Two chain wheels at the top of a palletizing robot are driven by this cross shaft, which a hollow-shaft worm gearbox turns with up to 531 N m in both directions. Along the axis from the middle between the wheels, their inner faces lie at ±30.5 mm and their 35 mm bores reach out to ±65.5; the bearings' 35 mm inner rings lie from 68 to 111 mm on both sides, and the gearbox's 35 mm bore runs from 140 to 270 mm on one side, where an end screw must clamp everything inward. The wheels' and the gearbox's bores have 10 mm keyways, each wheel pulls down with up to 3.9 kN, the gearbox pushes sideways with up to 3.0 kN at 151 mm, a cover stands 125 mm out on the free side, and 60 shafts are needed a year.

The worst section is under the driven-side wheel, with the full 531 N m and 3.9 kN x 59 mm = 230 N m of bending, which the gearbox's sideways push raises to about 260. If the keyway leaves a 30 mm circle, the combined stress is about 200 MPa, which C45 bears.

A 44 mm collar, 61 mm long, sets the wheels' distance. Wheel, bearing, spacers and gearbox are pulled against it by an M10 screw. The shaft ends at 268 mm, 2 mm inside the gearbox, so the screw clamps the stack and not the shaft's end. The free end stops at 115 mm, inside the cover.

The seats are turned to 34.96 mm between chuck and centre. Three keyways, 10 mm wide and 5 deep, lie in one line, so they are milled in one clamping: two of 32 mm for the wheels and one of 80 mm for the gearbox.

CAD program (FreeCAD, mm):

```python
"""Head shaft."""

import math
import FreeCAD as App
import Part
from FreeCAD import Vector

PITCH = {3: 0.5, 4: 0.7, 5: 0.8, 6: 1, 8: 1.25, 10: 1.5, 12: 1.75, 16: 2}
SLIP = 0.04
KEYS = {14: (5, 5), 19: (6, 6), 22: (6, 6), 32: (10, 8), 35: (10, 8)}  # DIN 6885: width and height by shaft
SHAFT_D = 35
COLLAR_D = 44
SHAFT_THREAD = 24
CHAIN_Y = 35
SPROCKET_T = 9
WORM_Y = 140
WORM_W = 130
SHAFT_ENDS = (-115, WORM_Y + WORM_W - 2)
SHAFT_KEYS = [(-48, 32), (48, 32), (WORM_Y + WORM_W / 2, 80)]  # middle and length
KEY_FLOOR = SHAFT_D / 2 - 5


def blind_threads(d, z0, z1):
    """Tapped from z0 down to z1, and drilled three pitches deeper."""
    core = math.ceil(round(10 * (d - PITCH[d]), 3)) / 10
    bottom = z1 - 3 * PITCH[d]
    return [
        Part.makeCylinder(d / 2, z0 - z1, Vector(0, 0, z1)),
        Part.makeCylinder(core / 2, z0 - bottom, Vector(0, 0, bottom)),
    ]


def turn(points):
    """Revolves a half section of (diameter, z) about z."""
    corners = [Vector(d / 2, 0, z) for d, z in points]
    section = Part.Face(Part.makePolygon(corners + corners[:1]))
    return section.revolve(Vector(0, 0, 0), Vector(0, 0, 1), 360)


def keyway(middle, length, width):
    """Round-ended slot along z, cut outwards from the key floor."""
    r = width / 2
    low, high = middle - length / 2 + r, middle + length / 2 - r
    a, b = Vector(KEY_FLOOR, -r, low), Vector(KEY_FLOOR, r, low)
    c, d = Vector(KEY_FLOOR, r, high), Vector(KEY_FLOOR, -r, high)
    outline = Part.Wire([
        Part.Arc(a, Vector(KEY_FLOOR, 0, low - r), b).toShape(),
        Part.LineSegment(b, c).toShape(),
        Part.Arc(c, Vector(KEY_FLOOR, 0, high + r), d).toShape(),
        Part.LineSegment(d, a).toShape(),
    ])
    return Part.Face(outline).extrude(Vector(SHAFT_D, 0, 0))


(far, near), d, collar = SHAFT_ENDS, SHAFT_D - SLIP, CHAIN_Y - SPROCKET_T / 2

# Chamfers: 1 mm on the shaft ends, 0.5 mm on the collar
part = turn([
    (0, far), (d - 2, far), (d, far + 1),
    (d, -collar), (COLLAR_D - 1, -collar), (COLLAR_D, -collar + 0.5),
    (COLLAR_D, collar - 0.5), (COLLAR_D - 1, collar), (d, collar),
    (d, near - 1), (d - 2, near), (0, near),
])
for middle, length in SHAFT_KEYS:
    part = part.cut(keyway(middle, length, KEYS[SHAFT_D][0]))
for hole in blind_threads(10, near, near - SHAFT_THREAD):
    part = part.cut(hole)

result = part.removeSplitter()
Part.show(result)
```
